A mower's lift actuator passes through the front wall of its electrics tub. The boot shuts the opening round it. Datum: the opening's middle, x sideways, z up.

What it meets:
- The opening is 132 × 76 mm with round ends, in flat plate.
- M6 bolts stand at x ±66, z ±40. A steel frame with the same opening presses the boot against the plate.
- The actuator's smooth tube, 46 mm in diameter, passes at x −28. As the actuator lifts and lowers the cutting head, its centre moves between z 0 and −5. It also slides up to 40 mm forward along its length when the ground lifts the head; if the head is fully raised already, the centre then rises to z 6.5. Slid back, the tube ends only 3 mm ahead of the boot.

What it must do:
- Keep out clippings and splashes from the cutter; the tub has a slight overpressure.
- Follow the tube without loading it.
- Go on after the actuator is in place.
- 200 a year.

The tube moves only about 11.5 mm across the opening, so a moulded bellows isn't needed. A flat sheet with flexible lips gives way to it, and can be cut without a mould. I take 3 mm EPDM, which lasts outdoors and stays soft in the cold.

The hole is 46 mm, the tube's own size. It sits at x −28 and z −2. Eight slits, 13 mm long and 1.5 mm wide, divide its edge into lips that bend singly as the tube swings and slides. They leak a little, so they only shield the sleeve behind them, which does the sealing.

By themselves the lips wouldn't keep clippings out. They have no press on the tube, so a gap opens behind it as it swings: 3 mm above it at z −5, and 8.5 mm below it at z 6.5. A smaller hole wouldn't cure it. At 32 mm the lips would be 11 mm wide at their tips, but each would have 18 mm of the tube's girth to cover, so they would spread and leave gaps of 7 mm.

So a slack sleeve of rubber-coated cloth, 0.5 mm thick, closes on the tube behind the lips. The sleeve is 60 mm long and sewn round a 64 mm hole, at x −28 and z 1, in a cloth flange with the boot's outline and bolt holes. The tube reaches at most 29 mm from that hole's centre, so it swings freely. The flange is clamped between sheet and plate; the bolts press it into the rubber, so the two together are still 3 mm thick. The sleeve's rear end is strapped to the tube 50 mm behind the boot with the tube slid back, and is still 10 mm behind it with the tube 40 mm forward. The sleeve goes on over the tube's front end, before the sheet, and the strap is tightened through the opening in the tub's floor. Clippings that slip past the lips gather in the sleeve, and are brushed out with the frame off and the sheet drawn forward. The model shows the sleeve straight, before it is strapped, and in one with the sheet.

The sheet is 156 × 104 mm. That laps the opening by 12 mm at its ends and 14 mm above and below, and leaves room round the four 6.6 mm bolt holes in the corners. It is slipped over the tube's front end.

CAD program (CadQuery, mm):

```python
"""Actuator boot. It shuts the front plate round the actuator's tube, which swings and slides between its lips. A cloth sleeve behind them is strapped to the tube."""

import cadquery as cq

CLEAR = {3: 3.4, 4: 4.5, 5: 5.5, 6: 6.6, 8: 9, 10: 11, 12: 13.5, 16: 17.5}  # ISO 273 clearance holes
ACTUATOR_WAY = (132, 76)
WAY_OFFSET = 28
BOOT = (156, 104, 3)
BOOT_BOLTS = (132, 80)
BOOT_RISE, BOOT_LIPS, BOOT_SLIT = -2, 8, (13, 1.5)
SLEEVE_D, SLEEVE_L, SLEEVE_RISE, CLOTH_T = 64, 60, 1, 0.5
ACTUATOR_D = 46
SIDES = (-1, 1)


def square(side, centre=(0, 0), other=None):
    """The four corners of a bolt pattern."""
    return [(centre[0] + u * side / 2, centre[1] + v * (other or side) / 2) for u in SIDES for v in SIDES]


def sheet(thickness):
    """A rounded sheet with the boot's bolt holes."""
    return (
        cq.Workplane("XZ")
        .rect(*BOOT[:2])
        .extrude(thickness)
        .edges("|Y")
        .fillet(8)
        .pushPoints(square(BOOT_BOLTS[0], other=BOOT_BOLTS[1]))
        .circle(CLEAR[6] / 2)
        .cutBlind(thickness)
    )


t = BOOT[2]
window = False

part = sheet(t)
if window:
    part = part.cut(cq.Workplane("XZ").slot2D(*ACTUATOR_WAY).extrude(t))
else:
    way = cq.Workplane("XZ", origin=(-WAY_OFFSET, 0, BOOT_RISE))
    tube = way.circle(ACTUATOR_D / 2).extrude(t)
    slits = (
        way.polarArray(ACTUATOR_D / 2, 0, 360, BOOT_LIPS)
        .slot2D(2 * BOOT_SLIT[0], BOOT_SLIT[1])
        .extrude(t)
    )
    part = part.cut(tube).cut(slits)

# the sleeve's flange, as the bolts press it into the sheet's back
sleeve_plane = cq.Workplane("XZ", origin=(-WAY_OFFSET, 0, SLEEVE_RISE))
flange = sheet(CLOTH_T).cut(sleeve_plane.circle(SLEEVE_D / 2).extrude(CLOTH_T))

# the sleeve, before its rear end is strapped to the tube
sleeve = (
    cq.Workplane("XZ", origin=(-WAY_OFFSET, 0, SLEEVE_RISE))
    .circle(SLEEVE_D / 2 + CLOTH_T)
    .circle(SLEEVE_D / 2)
    .extrude(-SLEEVE_L)
)

result = part.union(flange).union(sleeve)
```
